An action camera has to hang under the nose of a drone. Take the camera's tilt axis as zero; it lies across the aircraft.

The nose's flat underside is 31 mm above it, with M3 threads at 46 mm to each side. Two more screws, which hold the nose together, are at 44 mm to each side and 10 mm aft. Their heads are 5.5 mm across, and a key must reach them from below with the camera still on.

The camera has two fingers, 3 mm apart and 3.2 mm thick, rounded to 6.5 mm about an M5 cross screw, whose knob ends 39.7 mm to one side. Its body is 62 mm wide and starts 10 mm from the axis. It weighs 124 g, is tilted 28° and must keep its angle. Landings reach 7 g, which makes 8.5 N. Outdoors in sun and damp; 100 a year.

With only 8.5 N to carry, stiffness and access shape this bracket. Printing it in PA12 powder gives forks, taper and hollow in one piece, without a mould that 100 a year wouldn't repay.

Three fingers, 2.8 mm thick with 3.5 mm gaps, interleave with the camera's two. They are thin enough to bend when the M5 screw clamps them, so friction holds the tilt. They are rounded to 7 mm about the 5.2 mm hole. Fingers of 3 mm with 3.2 mm gaps would leave the camera's fingers no play, and a powder print easily strays by 0.2 mm, so the two might not go together. These leave 0.3 mm in each gap and 0.2 mm at the middle finger, in a fork 15.4 mm wide; the screw closes the play.

Above them the body widens from 28 x 20 to 76 x 34 mm, toward the two screws, and so resists sideways shake. It is hollow and open at the top, so loose powder comes out; the walls are 3 mm or more, except beside the drain hole, where 1 mm is left at the floor's lower edge. Under the nose this hollow is a cup, and rain can creep in over its 3 mm rim. A 5 mm hole down through its floor, 10.5 mm to one side of the middle and just beside the fingers, drains it; in a 3 mm hole, surface tension could hold the water back.

The flange is 104 x 36 mm and 4 mm thick. Two 7.5 mm holes in it pass the heads of the nose's own screws, so the nose opens with the camera in place.

CAD program (build123d, mm):

```python
"""Camera bracket."""

from build123d import *

UP = (0, 0, 1)
RIGHT = (1, 0, 0)
SIDES = (1, -1)
UNDER = (Align.CENTER, Align.CENTER, Align.MAX)
CLEAR = {2.5: 2.9, 3: 3.4, 4: 4.5, 5: 5.5}  # ISO 273 medium


def spot(x, y, z, out=UP, x_dir=None):
    """A place whose z axis points out of the work: holes are cut, and screws stand, on such places."""
    return Location(Plane((x, y, z), x_dir=x_dir, z_dir=out))


TUB_ROWS = [(276, 54, -282, 10), (297, 71, -300, 18), (319, 72, -319, 23), (328, 72, -322, 18), (345, 72, -322, 18)]
TUB_Z = TUB_ROWS[0][0]
NOSE_POSTS = [(s * 44, y) for s in SIDES for y in (-240, -192)]
CAMERA_Y = -250
CAMERA_Z = 245
FINGER_T, FINGER_GAP, FINGER_R, BRACKET_X = 2.8, 3.5, 7, 46  # three-finger action camera mount, M5, with play for a powder print


def drill(places, d, depth):
    with Locations(*places):
        Cylinder(d / 2, depth, align=UNDER, mode=Mode.SUBTRACT)


def block(x, y, z, mode=Mode.ADD):
    """A box between two values on each axis."""
    with Locations((sum(x) / 2, sum(y) / 2, sum(z) / 2)):
        Box(abs(x[1] - x[0]), abs(y[1] - y[0]), abs(z[1] - z[0]), mode=mode)


BRACKET_H, BRACKET_T, FINGERS_W = TUB_Z - CAMERA_Z, 4, 3 * FINGER_T + 2 * FINGER_GAP

with BuildPart() as part:
    with BuildSketch(Plane.XY.offset(BRACKET_H)):
        RectangleRounded(2 * BRACKET_X + 12, 36, 6)
    extrude(amount=-BRACKET_T)
    for z, w, l in ((BRACKET_H - BRACKET_T, 76, 34), (FINGER_R + 2, 28, 20)):
        with BuildSketch(Plane.XY.offset(z)):
            RectangleRounded(w, l, 3)
    loft()
    for z, w, l in ((BRACKET_H, 74, 30), (FINGER_R + 6, 28, 16)):
        with BuildSketch(Plane.XY.offset(z)):
            RectangleRounded(w, l, 2)
    loft(mode=Mode.SUBTRACT)
    with BuildSketch(Plane.YZ):
        Circle(FINGER_R)
        Rectangle(2 * FINGER_R, FINGER_R + 2, align=(Align.CENTER, Align.MIN))
    extrude(amount=FINGERS_W / 2, both=True)
    for s in SIDES:
        block((s * FINGER_T / 2, s * (FINGER_T / 2 + FINGER_GAP)), (-9, 9), (-9, FINGER_R + 1), Mode.SUBTRACT)
    drill([spot(10, 0, 0, RIGHT)], 5.2, 20)
    drill([spot(10.5, 0, BRACKET_H)], 5, BRACKET_H)  # drains the hollow, beside the fingers
    drill([spot(s * BRACKET_X, 0, BRACKET_H) for s in SIDES], CLEAR[3], BRACKET_T)
    drill([spot(x, y - CAMERA_Y, BRACKET_H) for x, y in NOSE_POSTS[::2]], 7.5, BRACKET_T)  # the nose opens with the camera on

result = part.part
```
